Four screw connections, up to 480 V, are to hang on the end of a transformer core. Measure x from the core's face and z from its bolts.

- **Core:** 22.2 mm high, centred on z 0, with two 10-32 bolts 111 mm apart. Smaller cores have bolts 79.4 mm apart at z 3.2, or 95.2 mm apart at z 1.6.
- **Coil:** its top is at z −11.9, out to x 23. Its leads, up to 2.6 mm thick over their sleeves, come up from below and are soldered to the terminals' tails.
- **Terminals:** 1.5 mm brass at 13.6 mm pitch. The pad is 10.9 to 11.2 mm wide and ends 9.2 mm behind its 8-32 screw. A 7 mm tail, 11.8 mm ahead, drops 4.8 mm and hooks back. The screw reaches up to 8.6 mm below the pad.
- **Wires:** ring lugs 11.1 mm wide, and jumpers between neighbours.
- **Touch guard:** a 1.5 mm tongue, 4 mm deep, and a snap at each side.
- **Loads per screw:** 150 N down, 60 N up or outward, 1.8 N m.

It reaches 120 °C and must be self-extinguishing. 40,000 a year.

Glass-filled, flame-retardant PBT is injection moulded, with slides above and below for the bays and the underside.

A screwdriver's push acts 24.7 mm from the core. Heels on the flange reach down to z −10.5, so even with the push on an end screw the nearer bolt takes only 0.68 × 150 × 24.7/10.5 = 240 N. Were the flange to twist between the heels and bear at z −4.5 alone, that would be 560 N, still light for a 10-32 bolt. The flange is 3 mm thick and swells to 4.5 mm between its bolt seats. A slot on each side fits the smaller cores' bolts. The smallest is 79.4/5 = 15.9 mm high, so its coil begins just below z −4.7. Heels close beside the neck would reach 10.5 − 4.7 = 5.8 mm too low for it, so between the heels the flange and all gussets end at z −4.5. The heels start 39 mm from the middle, since the next core's coil can be 0.4 × 95.2 = 38.1 mm wide to each side. Gussets carry the neck, which is cored out from below to keep walls even.

Bays are 11.3 mm wide for the lugs. The barriers between them are 2.3 mm thick, hollowed to 1.3 mm beside the screws. Notches in front let jumpers pass.

Each pad slides in from the front. Its rear end goes 2.5 mm under the bay's back wall, and its hook goes under a 2.25 mm deck. Both resist an upward pull. The screw passes through the deck and stops an outward one.

A 2 mm groove behind the flange and a lug on each side of the neck take the guard.

The part in CadQuery (millimetres):

```python
"""Terminal block."""

from math import atan2, degrees, hypot, radians, tan
import cadquery as cq

TONGUE = 44.4
LEG = TONGUE / 2
BOLT_PITCH = 5 * LEG
DRAFT = 0.6
LEAN = tan(radians(DRAFT))
FLANGE_W, FLANGE_T, FLANGE_Z, BOLT_HOLE = 124, 3, (-4.5, 10), 5.3  # ends above the coil of the EI 95 frame
HEEL_Z, HEEL_Y, GUSSET_X = -10.5, (39, 55), 13  # heels bear low on the core against a screwdriver's push, beside the smaller frames' coils
SWELL_T, SPOT_FACE, BOLT_SEAT = 1.5, 11.6, 3.8  # the flange swells between its bolts' seats
SPARE_HOLES = (39.7, 3.2), (47.6, 1.6)  # ends of a slot for the bolts of the EI 95 and EI 114 frames
BLOCK_W, BLOCK_X, BLOCK_Z = 57, (16, 39), (-4, 12)
NECK_Z, WALL = (1, 9.5), 2
GROOVE_W, GROOVE_DEEP = 3.5, 4.5  # behind the flange, for a touch guard's tongue of 1.5
LUG_X, LUG_Z, LUG_PROUD = (7, 12.5), 4, 1  # the guard snaps under a lug on each side of the neck
RECESS_X, RECESS_W, RECESS_DEEP, NICK_R = 10, 48, 0.5, 0.8
BAYS, PITCH, BAY_W, SCALLOP = 4, 13.6, 11.3, (12.8, 12.3)  # a bay takes a No. 8 ring lug 11.1 across
BAY_X, SCREW_X, MOUTH_X = BLOCK_X[0] + WALL, 24.7, 32
MOUTH_W, MOUTH_Z, FLOOR_SLOT = 12.4, (-2.8, 6.8), 5.4
LINK_NOTCH_X, LINK_NOTCH_Z = 36.5, (3.5, 10)  # lets a jumper pass round a barrier
SEAT_X = BAY_X - 2.5  # the seat runs in under the bay's back wall, which holds the terminal's heel down
SEAT_W, CHAMBER_W, CHAMBER_R, DECK_Z, DECK_HOLE = 11, 8.2, 1.8, (0.25, 2.5), 4.8  # under the terminal
BAY_Y = [(k - (BAYS - 1) / 2) * PITCH for k in range(BAYS)]
TERMINAL_T = 1.5
TERMINAL_Z = 4.9
TERMINAL_TOP = TERMINAL_Z + TERMINAL_T


def span(u, v):
    """A rectangle between two pairs of coordinates, as its corners."""
    return [(u[0], v[0]), (u[1], v[0]), (u[1], v[1]), (u[0], v[1])]


def about(width):
    return -width / 2, width / 2


def drafted(plane, start, end, u, v, lean=LEAN):
    """A block that spans u and v at its start and leans in on all sides towards its end."""
    width, height = u[1] - u[0], v[1] - v[0]
    inset = 2 * lean * abs(end - start)
    return (
        cq.Workplane(plane)
        .workplane(offset=start)
        .center((u[0] + u[1]) / 2, (v[0] + v[1]) / 2)
        .rect(width, height)
        .workplane(offset=end - start)
        .rect(width - inset, height - inset)
        .loft(ruled=True)
    )


def each_bay(tool):
    """The tool, repeated at every bay."""
    return cq.Compound.makeCompound([tool.val().moved(cq.Location((0, y, 0))) for y in BAY_Y])


def bays():
    """The room between the barriers, hollowed beside the screws."""
    top = BLOCK_Z[1]
    inset = 2 * LEAN * (top - TERMINAL_TOP)
    room = drafted("XY", TERMINAL_TOP, top, (BAY_X, BLOCK_X[1]), about(BAY_W), -LEAN)
    scallop = (
        cq.Workplane("XY", origin=(SCREW_X, 0, top))
        .slot2D(*SCALLOP)
        .workplane(offset=TERMINAL_TOP - top)
        .slot2D(SCALLOP[0] - inset, SCALLOP[1] - inset)
        .loft(ruled=True)
    )
    return each_bay(room.union(scallop))


def seats():
    """The room for each terminal's pad and collar"""
    room = drafted("YZ", SEAT_X, MOUTH_X, about(SEAT_W), (TERMINAL_Z, TERMINAL_TOP), -LEAN)
    height = TERMINAL_TOP - DECK_Z[1]
    inset = LEAN * (MOUTH_X - BAY_X)
    mouth = cq.Sketch().rect(CHAMBER_W, height).vertices().fillet(CHAMBER_R)
    end = (
        cq.Sketch()
        .rect(CHAMBER_W - 2 * inset, height - 2 * inset)
        .vertices()
        .fillet(CHAMBER_R - inset)
    )
    chamber = (
        cq.Workplane("YZ", origin=(MOUTH_X, 0, DECK_Z[1] + height / 2))
        .placeSketch(mouth, end.moved(cq.Location((0, 0, BAY_X - MOUTH_X))))
        .loft(ruled=True)
    )
    return each_bay(room.union(chamber))


(back, front), (bottom, top), (under, shelf), (low, high) = BLOCK_X, BLOCK_Z, NECK_Z, FLANGE_Z
groove_x, crest = FLANGE_T + GROOVE_W, FLANGE_T + SWELL_T

# Neck, on gussets, and body
block = (
    cq.Workplane("XZ")
    .polyline([
        (FLANGE_T, low), (GUSSET_X, under), (back - LEAN * (under - bottom), under), (back, bottom),
        (front, bottom), (front, top), (back, top), (back, shelf), (FLANGE_T, shelf),
    ])
    .close()
    .extrude(BLOCK_W, both=True)
    .intersect(drafted("YZ", FLANGE_T, FLANGE_T + front, about(BLOCK_W), about(BLOCK_W)))
)

# Pockets core the neck out from below and leave a gusset under each barrier
for reach, roof in ((0, GUSSET_X), under), ((groove_x + WALL, SEAT_X - 1.2), shelf - WALL):
    block = block.cut(each_bay(drafted("XY", HEEL_Z, roof, reach, about(PITCH - WALL))))

# Groove, recess, nicks and lugs that hold a touch guard
block = block.cut(drafted("XY", shelf, shelf - GROOVE_DEEP, (FLANGE_T, groove_x), about(FLANGE_W)))
recess = (
    cq.Workplane("XY", origin=(0, 0, shelf))
    .polyline(span((groove_x - 1, RECESS_X), about(RECESS_W)))
    .close()
    .extrude(-RECESS_DEEP)
)
nicks = (
    cq.Workplane("XY", origin=(back, 0, shelf))
    .rarray(1, PITCH, 1, BAYS - 1)
    .circle(NICK_R)
    .extrude(top - shelf)
)
root = BLOCK_W / 2 - 0.2
lugs = (
    cq.Workplane("YZ", origin=(LUG_X[0], 0, 0))
    .polyline([(root, LUG_Z), (BLOCK_W / 2 + LUG_PROUD, LUG_Z), (root, shelf)])
    .close()
    .extrude(LUG_X[1] - LUG_X[0])
    .mirror("XZ", union=True)
)
block = block.cut(recess).cut(nicks).union(lugs)

# Flange
side_points = [
    (HEEL_Y[0] - 1, low), (HEEL_Y[0], HEEL_Z), (HEEL_Y[1], HEEL_Z), (FLANGE_W / 2, low), (FLANGE_W / 2, high),
]
flange = (
    cq.Workplane("YZ")
    .polyline(side_points + [(-y, z) for y, z in reversed(side_points)])
    .close()
    .extrude(FLANGE_T)
)
swell = (
    cq.Workplane("XZ")
    .polyline([
        (FLANGE_T, low), (crest - 0.2, low + 1), (crest, LUG_Z), (crest - 0.2, high - 1), (FLANGE_T, high),
    ])
    .close()
    .extrude(BOLT_PITCH / 2, both=True)
)
bolts = [(-BOLT_PITCH / 2, 0), (BOLT_PITCH / 2, 0)]
spots = cq.Workplane("YZ", origin=(BOLT_SEAT, 0, 0)).pushPoints(bolts).circle(SPOT_FACE / 2).extrude(SWELL_T)
spot_seats = cq.Workplane("YZ").pushPoints(bolts).circle(SPOT_FACE / 2).extrude(BOLT_SEAT)
block = block.union(flange).union(swell).cut(spots).union(spot_seats)
block = block.cut(cq.Workplane("YZ").pushPoints(bolts).circle(BOLT_HOLE / 2).extrude(crest))
(inner_y, inner_z), (outer_y, outer_z) = SPARE_HOLES
slot_length = hypot(outer_y - inner_y, outer_z - inner_z) + BOLT_HOLE
slot_angle = degrees(atan2(outer_z - inner_z, outer_y - inner_y))
for side in (-1, 1):
    block = block.cut(
        cq.Workplane("YZ")
        .center(side * (inner_y + outer_y) / 2, (inner_z + outer_z) / 2)
        .slot2D(slot_length, BOLT_HOLE, side * slot_angle)
        .extrude(crest)
    )
block = block.cut(bays())

# Mouths for the solder tails, with a slot in the floor for each lead and screw tip
block = block.cut(each_bay(drafted("YZ", front, MOUTH_X, about(MOUTH_W), MOUTH_Z)))
block = block.cut(each_bay(drafted(
    "YZ", front, SCREW_X - FLOOR_SLOT / 2, about(FLOOR_SLOT), (bottom - 1, bottom + WALL + 1)
)))
block = block.cut(seats())

# Room under the deck for the terminal's hook
block = block.cut(each_bay(drafted("YZ", MOUTH_X, BAY_X, about(SEAT_W), (bottom + WALL, DECK_Z[0]))))

# The screw passes through the deck and so pins its terminal against a wire's pull
block = block.cut(
    cq.Workplane("XY", origin=(SCREW_X, 0, TERMINAL_Z))
    .rarray(1, PITCH, 1, BAYS)
    .circle(DECK_HOLE / 2)
    .extrude(bottom - TERMINAL_Z)
)

# Notch for the jumpers, under the barriers' noses
block = block.cut(
    cq.Workplane("XZ")
    .polyline(span((LINK_NOTCH_X, front), LINK_NOTCH_Z))
    .close()
    .extrude(BAY_Y[-1], both=True)
)

result = block
```
